- Hangs one end of a pump's cross rail below the flat belly plate of a drone.
- Belly plate: 3 mm thick, with two M3 bolts 10 mm apart along the rail's direction. They stand 11 mm behind the rail's rear face.
- Rail: 12 mm deep fore and aft and 14 mm high. One M4 bolt runs fore and aft through it, 23 mm below the plate and midway between the M3 bolts.
- Worst load: 13 N downward at the rail's centre, in a hard landing.
- Surroundings: vibration and spray.
- Need: 1,000 a year.

Two flat seats at a right angle make this a one-bend bracket. It is laser-cut from 2 mm 5052-H32, which takes the 2 mm inside radius well, then bent, tumbled and painted.

The load acts 17 mm ahead of the M3 bolts. Across their holes a 22 mm wide foot keeps 15.2 mm of metal, or 10.1 mm³ of section modulus. Stress is 13 x 17 / 10.1 = 22 MPa, which is low for this alloy.

The foot runs rearward from the bend, with two 3.4 mm holes 5 mm from its end. The flange reaches 30 mm below the plate, level with the rail's underside, so it backs the rail over its full height. Its single hole is 4.3 mm. The free corners have 3 mm radii.

CAD program (CadQuery, mm):

```python
"""Rail hanger, drawn upside down: the foot's seat on the belly plate is z = 0, z runs down from it and x forward."""

import cadquery as cq

CLEAR = {3: 3.4, 4: 4.5, 5: 5.2, 6: 6.2}
SHEET, BEND_R = 2, 2
PLATE_T = 3
BEAM_H = 60
AXIS_Z = 455
FLOOR_Z = AXIS_Z - BEAM_H / 2
BELLY_Z = FLOOR_Z - PLATE_T
RAIL_Z = 392
RAIL_SIZE = (270, 12, 14)
HANGER_W, HANGER_FOOT, ANGLE_SCREWS = 22, 12, [(-7, -5), (-7, 5)]


def sheet_angle(foot, flange, width, corner, foot_corner=3):
    """A sheet with one bend: the foot toward -x, the flange rising from x = 0."""
    outer = BEND_R + SHEET
    return (
        cq.Workplane("XZ")
        .moveTo(-foot, 0)
        .lineTo(0, 0)
        .tangentArcPoint((outer, outer))
        .lineTo(outer, outer + flange)
        .lineTo(BEND_R, outer + flange)
        .lineTo(BEND_R, outer)
        .tangentArcPoint((-BEND_R, -BEND_R))
        .lineTo(-foot, SHEET)
        .close()
        .extrude(width / 2, both=True)
        .edges("|Z and <X")
        .fillet(foot_corner)
        .edges("|X and >Z")
        .fillet(corner)
    )


width = HANGER_W
bolt_z = RAIL_Z + RAIL_SIZE[2] / 2
corner = 3

drop = BELLY_Z - bolt_z - BEND_R - SHEET
foot_holes = cq.Workplane("XY").pushPoints(ANGLE_SCREWS).circle(CLEAR[3] / 2).extrude(SHEET)
bolt_hole = (
    cq.Workplane("YZ", origin=(0, 0, BEND_R + SHEET + drop))
    .circle((CLEAR[4] - 0.2) / 2)
    .extrude(BEND_R + SHEET)
)

result = sheet_angle(HANGER_FOOT, drop + 7, width, corner).cut(foot_holes).cut(bolt_hole)
```
